A film camera of 2.1 kg stands on this plate, which hangs between two side frames and tilts with them. Datum: the top face, straight below the tilt axis; x points back, y to the far side.
- Side frames: on top, y ±35 to ±41, from x −4.5 to 32; two M2.5 threads each, at x 6 and 20.
- Camera: its base starts at x 32.5 and is wider than the plate need be. Its 1/4-20 socket is at (52.5, −12), give or take 1.5 along x.
- Tilt drive: a fork under the plate with a 6 mm stem at x 97.5, to be released from the near side. It pushes along x, 14 below the top, with 25 N, or 95 N when stalled.
- A sensor below, at y 22, watches for the front edge at x −4.5.
- Room: the yoke is 84 wide inside. A motor 17 across and its gear swing to within 1 mm of the underside's level in the middle of the front, back to about x 12; leave that open.
- Two a year.

The fork's push acts 11 mm below the middle of a 6 mm plate. Stalled, that is 95 × 11 = 1,045 N mm on the tail, where 20 mm of width is left beside the stem: 1,045 / 120 = 9 MPa. So 6061 is ample, and the 6 mm serve the joints: they give the stem its length and leave 1.5 mm above and below the M3 set screw that locks it from the near edge.

The outline follows the neighbours. In front it is 82 wide, flush with the side frames and clear of the yoke. Under the camera it widens to 104 for a steady seat, then tapers to 26 at the tail. A notch 30 wide reaches back to x 14 for the motor and leaves front edge on both sides, so the sensor at y 22 still has metal to see.

The camera's screw gets a slot with 3 mm of travel. The frame screws are sunk from below. Outline, slot and upright holes are milled from the underside, then the plate is faced to thickness. The set screw's hole is drilled and tapped last, from the near edge, in a setting of its own.

The model, in CadQuery:

```python
"""Cradle plate. Here z = 0 is the underside, so the brief's datum, the top face, lies at z = 6; x and y are the brief's."""

import cadquery as cq

CLEAR = {1.6: 1.8, 2: 2.4, 2.5: 2.9, 3: 3.4, 4: 4.5, 6: 6.6}
SUNK_HEAD = 2.24  # ISO 10642: head over thread diameter
LEAD_IN = 0.3
TRIPOD_D = 6.35
FRAME_T, YOKE_Y = 6, 45  # thickness of the side frames and of the yoke's sides, and the middle of the yoke's sides
NUT_AT = (97.5, -109)
FORK_STEM = 6
CRADLE_T = 6
SIDE_Y = YOKE_Y - FRAME_T - 1
SIDE_FRONT = -4.5
SIDE_SCREWS = (6, 20)
CRADLE_EDGE = [(33, SIDE_Y + FRAME_T / 2), (35, 52), (63, 52), (91, 13), (108, 13)]
CRADLE_NOTCH = (14, 30)  # room for the tilt motor
CAMERA_SCREW_X, CAMERA_SCREW_Y = 52.5, -12  # the screw's head passes beside the tilt drive's screw, which runs under the plate on y = 0
SIDES = (-1, 1)
SIDE_BOLTS = [(x, side * SIDE_Y) for side in SIDES for x in SIDE_SCREWS]

(depth, width), tail = CRADLE_NOTCH, CRADLE_EDGE[-1][1]
half = [(depth, width / 2), (SIDE_FRONT, width / 2), (SIDE_FRONT, CRADLE_EDGE[0][1]), *CRADLE_EDGE]
rounded = [(half[0], 6), *zip(CRADLE_EDGE, (4.5, 2, 2, 6, 1))]

plate = cq.Workplane("XY").polyline(half + [(x, -y) for x, y in half[::-1]]).close().extrude(CRADLE_T)
for (x, y), radius in rounded:
    for side in SIDES:
        corner = cq.selectors.NearestToPointSelector((x, side * y, CRADLE_T / 2))
        plate = plate.edges(corner).fillet(radius)

camera_slot = (
    cq.Workplane("XY")
    .center(CAMERA_SCREW_X, CAMERA_SCREW_Y)
    .slot2D(3 + TRIPOD_D + 0.45, TRIPOD_D + 0.45)
    .extrude(CRADLE_T)
)
cross_hole = cq.Workplane("XZ", origin=(NUT_AT[0], 0, CRADLE_T / 2)).circle(3 / 2).extrude(tail)

result = (
    plate.cut(camera_slot)
    .faces("<Z")
    .workplane(origin=(0, 0, 0))
    .pushPoints(SIDE_BOLTS)
    .cskHole(CLEAR[2.5], SUNK_HEAD * 2.5, 90)
    # Reamed hole with a lead-in.
    .faces("<Z")
    .workplane(origin=(NUT_AT[0], 0, 0))
    .cskHole(FORK_STEM, FORK_STEM + 2 * LEAD_IN, 90)
    .cut(cross_hole)
)
```
